Three belt drives in a robot arm use motors of the same face. Each motor needs an adapter that fixes it to the arm and lets the belt be tensioned. One design should serve all three.

Datum: motor face and shaft axis.

- Motor: 40 mm square, with a 30 mm pilot 2.5 mm high and two 4.5 mm holes on a 46 mm circle, at 45° to the belt. Its screws come from the motor's side.
- Arm: two M4 threads 27 mm either side of the shaft, square to the belt.
- Belt adjustment: ±2 mm along the belt.
- Pinion: starts 5 mm from the motor face.
- Tightest place: a recess 51 mm along the belt and 66.6 mm across, with 5 mm corner radii.

The belt pulls up to 72 N, on top of its pretension. The motor weighs 0.75 kg. That makes 1,200 a year.

With the pinion 5 mm from the motor's face, a 4 mm plate leaves 1 mm of running clearance. Four millimetres of steel is also one full diameter of M4 thread, so the motor's screws go straight into the plate and need no nuts.

S235 sheet, laser cut and zinc plated, suits a flat part at 1,200 a year. The two motor holes are drilled and tapped in a jig afterwards.

The plate is 46 × 66 mm. Moved 2 mm either way it takes up 50 mm of the 51 mm recess, so the recess can guide it. A 30.3 mm hole fits the motor's pilot.

The slots are 4.5 mm wide with 4 mm between their end centres, which gives the ±2 mm. They lie square to the belt from the shaft, one on each side, so the belt's pull doesn't turn the plate. Two M4 at about 4.5 kN grip 2 × 4.5 kN × 0.15 = 1.35 kN. Even with 100 N of pretension in each run of the belt, the plate has to hold at most 2 × 100 + 72 = 272 N.

CAD program (OpenSCAD, mm):

```openscad
// Large motor plate.

$fn = 96;

clearance = 4.5;  // M4

// A servo motor. Its mounting face lies on z = 0 and its shaft points up.
side = 40;
pilot_d = 30;
pcd = 46;
screw = 4;
plate_t = 4;
plate_l = 46;
slot_y = 27;

slot_travel = 4;
plate_half = slot_y + 1.5 * screw;
corner_r = 5;

module motor_points() {
    for (k = [0 : 1])
        rotate(45 + 180 * k)
            translate([pcd / 2, 0])
                children();
}

module slot_points() {
    for (y = [-slot_y, slot_y])
        translate([0, y])
            children();
}

module slot(travel, d) {
    hull()
        for (x = [-travel / 2, travel / 2])
            translate([x, 0])
                circle(d = d);
}

module motor_plate_outline() {
    difference() {
        offset(r = corner_r)
            square([plate_l - 2 * corner_r, 2 * (plate_half - corner_r)], center = true);
        circle(r = pilot_d / 2 + 0.15);
        slot_points()
            slot(slot_travel, clearance);
    }
}

// Tapped through: this motor is screwed on through its flange.
module motor_plate_holes() {
    motor_points()
        circle(d = screw);
}

linear_extrude(plate_t)
    difference() {
        motor_plate_outline();
        motor_plate_holes();
    }
```
